The upper link of a rover's arm, and a levelling bar on its body, are made of aluminium box tube, 30 mm high, 15 mm wide and 2 mm thick. Pins of 12 mm pass across the 15 mm width. Each turns in a flanged bush, which needs a proper seat in the thin tube.

- The bush is 14 mm outside; its body is 16 mm long, and its flange, 20 mm in diameter, lies against the tube's side.
- The seat's axis is on the middle of the tube's height. The hole in the tube can be cut to suit.
- Load: up to 1,500 N across the axis, slowly swinging.
- Pairs of seats in neighbouring tubes must line up.
- Fourteen a year.

In the bare tube the bush would be held only by two 2 mm walls, 4 mm of its 16. A sleeve through the tube supports it over 14 mm, the tube's width less a lead-in of 0.5 mm at each end, and 1,500 N then presses with 1,500 / (14 x 14) = 7.7 MPa.

The sleeve is 6061, like a weldable tube, and is turned from bar: 19.9 mm outside, 13 mm bore, 15 mm long. The outside matches the bush's flange, which so gets a seat all round. It also leaves 5 mm of the tube's height above and below the hole. The wall of nearly 3.5 mm stands the welding.

It is welded in at both sides and dressed flush. The bores are reamed after that, in line across both tubes, because heat moves them. A bore of 14 mm from the start would leave the reamer nothing to cut. So it is turned to 13 mm, which leaves 0.5 mm all round, with lead-ins 1 mm deep that open to 15 mm at the ends. After welding it is bored in line to 13.8 mm and reamed to 14 H7, and 0.5 mm of each lead-in remains.

The model, in build123d:

```python
"""Pivot sleeve."""

from math import acos, sin, tan
from build123d import *

X, Y, Z = Vector(1, 0, 0), Vector(0, 1, 0), Vector(0, 0, 1)
LEAD_IN = 0.5
BAR_W = 15
BUSH_D = 14
SLEEVE_BORE = 13  # as turned; bored and reamed to BUSH_D in line after welding
BUSH_SLEEVE_D = 20


def on(point, z=Z, x=None):
    """A place with its z, and its x if that matters, along the given ways."""
    z = Vector(z).normalized()
    return Location(Plane(Vector(point), x_dir=x or (Y if abs(z.X) > 0.9 else X - z * z.X), z_dir=z))


def rounded(corners):
    """A face through corners (x, y) or (x, y, radius)."""
    points, ends = [Vector(*c[:2]) for c in corners], []
    for k, (here, corner) in enumerate(zip(points, corners)):
        a, b = (points[k - 1] - here).normalized(), (points[(k + 1) % len(points)] - here).normalized()
        r, half = corner[2] if len(corner) > 2 else 0, acos(max(-1, min(1, a.dot(b)))) / 2
        ends.append([here + a * (r / tan(half)), here + (a + b).normalized() * (r / sin(half) - r), here + b * (r / tan(half))] if r else [here])
    return traced(ends)


def traced(ends):
    edges = []
    for here, after in zip(ends, ends[1:] + ends[:1]):
        edges += [Edge.make_three_point_arc(*here)] if len(here) == 3 else []
        edges += [Edge.make_line(here[-1], after[0])] if (here[-1] - after[0]).length > 1e-6 else []
    face = Face(Wire(edges))
    return face if face.normal_at().Z > 0 else -face


def contour(steps, start=0, inside=False):
    """Points (radius, z) along turned steps (diameter, length), with a lead-in on each open edge."""
    points, z, out = [], start, -1 if inside else 1
    for k, (d, length) in enumerate(steps):
        rises = [out * (d - steps[j][0]) / 2 if 0 <= j < len(steps) else 9 for j in (k - 1, k + 1)]
        first, last = [LEAD_IN if rise > 1.6 and length > 2.4 else 0 for rise in rises]
        points += [(d / 2 - out * first, z)] * bool(first) + [(d / 2, z + first), (d / 2, z + length - last)] + [(d / 2 - out * last, z + length)] * bool(last)
        z += length
    return points


def turned(outside, bore=None, start=0):
    """The half section of a turned piece, in the XZ plane."""
    outer = contour(outside, start)
    inner = contour(bore, start, True) if bore else [(0, outer[0][1]), (0, outer[-1][1])]
    return Plane.XZ * rounded(outer + inner[::-1])


def drill(holes):
    """Cuts the holes in the piece that is being built. Under a blind thread the drill goes three pitches on."""
    for h in holes:
        r, depth = h["d"] / 2, h["depth"]
        mouth = [(h["countersink"] / 2, 0), (r, h["countersink"] / 2 - r)] if "countersink" in h else [(r, 0)]
        core, under = (r - h["pitch"] / 2, depth + 3 * h["pitch"]) if "tap" in h else (r, depth)
        floor = [(0, depth)] if h["through"] else [(core, depth), (core, under)] * ("tap" in h) + [(0, under + 0.6 * core)]
        place = on(h["at"], h["along"])
        revolve(place * (Plane.XZ * rounded([(0, 0), *mouth, (r, depth), *floor])), Axis(h["at"], h["along"]), mode=Mode.SUBTRACT)


def spun(outside, bore=None, start=0, holes=()):
    """A turned piece about z."""
    with BuildPart() as piece:
        revolve(turned(outside, bore, start), Axis.Z)
        drill(holes)
    return piece.part


# Welded through a tube and dressed flush, so that its bush bears all along. It is bored from both ends, and LEAD_IN is what reaming leaves of each lead-in
PIVOT_SLEEVE = dict(outside=[(BUSH_SLEEVE_D - 0.1, BAR_W)],
                    holes=[{"at": Z * z, "along": along, "d": SLEEVE_BORE, "depth": BAR_W / 2, "through": True, "countersink": BUSH_D + 2 * LEAD_IN} for z, along in ((0, Z), (BAR_W, -Z))])

result = spun(**PIVOT_SLEEVE)
```
